A fibre cable enters a wall box through a gland, and a pull on it must end in the box's back wall and not in the fibres. This part holds the cable's strength member. Each box has two, so 6,000 are needed a year.

Heights are from the front face of the back wall, which is 1.5 mm steel lying flat on the building's wall.
- Seat in the back wall: a 7.5 mm hole with one flat 3.3 mm from its centre, countersunk to 8.5 mm behind. The flat faces the gland. Nothing may stand out behind.
- Strength member: a rod of 1 to 3 mm, arriving square to the flat at about 15 mm height, pulled with 100 N.
- A bought M5 x 6 pan head screw, driven from the front, does the clamping.
- The shut door lies at 32 mm.
- Dry indoor air.

The screw comes from the front and the rod from the side, so the part is a post with a tapped hole in its end and a 3.2 mm cross hole at 15 mm height. It is turned from mild steel S235, 9 mm across and 20 mm high, then zinc plated.

The M5 hole is 6.5 mm deep and ends in a flat floor, where the cross hole leaves a cradle 0.1 mm deep. The screw's tip stops 0.5 mm above that floor, so it reaches even a 1 mm rod. An undercut 2.4 mm long lets the thread run out above the floor.

The spigot is drilled to 5.8 mm, which leaves a thin skirt that is spread into the countersink, flush behind. Its flat aims the cross hole, and a knurl stops the post turning. At 100 N the skirt sees 100 x 15 / 24 = 62 N/mm², well below yield.

CAD program (CadQuery, mm):

```python
"""Anchor post. Its shoulder lies on z = 0, and +x points at the gland. With a tail it is the post before riveting."""

from math import radians, tan
import cadquery as cq

T = 1.5
POST_D = 9
POST_H = 20
POST_CHAMFER = 0.5
THREAD_D = 5
THREAD_MOUTH = 5.4
BORE_DEPTH = 6.5
UNDERCUT_D, UNDERCUT_L = 5.2, 2.4  # the thread runs out into it
CROSS_D, CRADLE = 3.2, 0.1
CROSS_H = POST_H - BORE_DEPTH - CRADLE + CROSS_D / 2
SPIGOT_D, SPIGOT_FLAT, SINK_D = 7.5, 3.3, 8.5  # knurled against turning; its flat aims the cross hole
SKIRT_BORE, SKIRT_MOUTH, SKIRT_ROOT, DRILL_ANGLE = 5.8, 7, 0.3, 118  # hollow rivet, spun over flush with the back
SKIRT_POINT = SKIRT_BORE / 2 / tan(radians(DRILL_ANGLE / 2))


def countersink(diameter):
    """A 45 degree cone through the seat's thickness, widest at the back."""
    return (
        cq.Workplane("XZ")
        .polyline([(0, -T), (diameter / 2, -T), (diameter / 2 - T, 0), (0, 0)])
        .close()
        .revolve(360, (0, 0, 0), (0, 1, 0))
    )


def spigot(tail=None):
    """A post's spigot as it fills its seat; with a tail (diameter, flat, length), as it is before riveting."""
    diameter, flat, length = tail or (SPIGOT_D, SPIGOT_FLAT, T)
    beyond_flat = cq.Workplane("YZ").workplane(offset=flat).rect(2 * diameter, 3 * length).extrude(diameter)
    rivet = cq.Workplane("XY").circle(diameter / 2).extrude(-length).cut(beyond_flat)
    if not tail:
        rivet = rivet.union(countersink(SINK_D))
    return rivet


tail = None

rivet = spigot(tail)
post = cq.Workplane("XY").circle(POST_D / 2).extrude(POST_H).faces(">Z").edges().chamfer(POST_CHAMFER)

# Spigot, drilled out to a thin skirt that is spread into the countersink
skirt_bore = (
    cq.Workplane("XZ")
    .polyline([(0, -2 * T), (SKIRT_BORE / 2, -2 * T), (SKIRT_BORE / 2, -SKIRT_ROOT), (0, SKIRT_POINT - SKIRT_ROOT)])
    .close()
    .revolve(360, (0, 0, 0), (0, 1, 0))
)
post = post.union(rivet).cut(skirt_bore)
if not tail:
    post = post.cut(countersink(SKIRT_MOUTH))

# Tapped hole with a flat floor and an undercut, and the cross hole for the strength member
undercut = cq.Workplane("XY", origin=(0, 0, POST_H - BORE_DEPTH)).circle(UNDERCUT_D / 2).extrude(UNDERCUT_L)
cross_hole = cq.Workplane("YZ").center(0, CROSS_H).circle(CROSS_D / 2).extrude(POST_D, both=True)
post = (
    post.faces(">Z")
    .workplane(origin=(0, 0, POST_H))
    .cskHole(THREAD_D, THREAD_MOUTH, 90, depth=BORE_DEPTH)
    .cut(undercut)
    .cut(cross_hole)
)

result = post
```
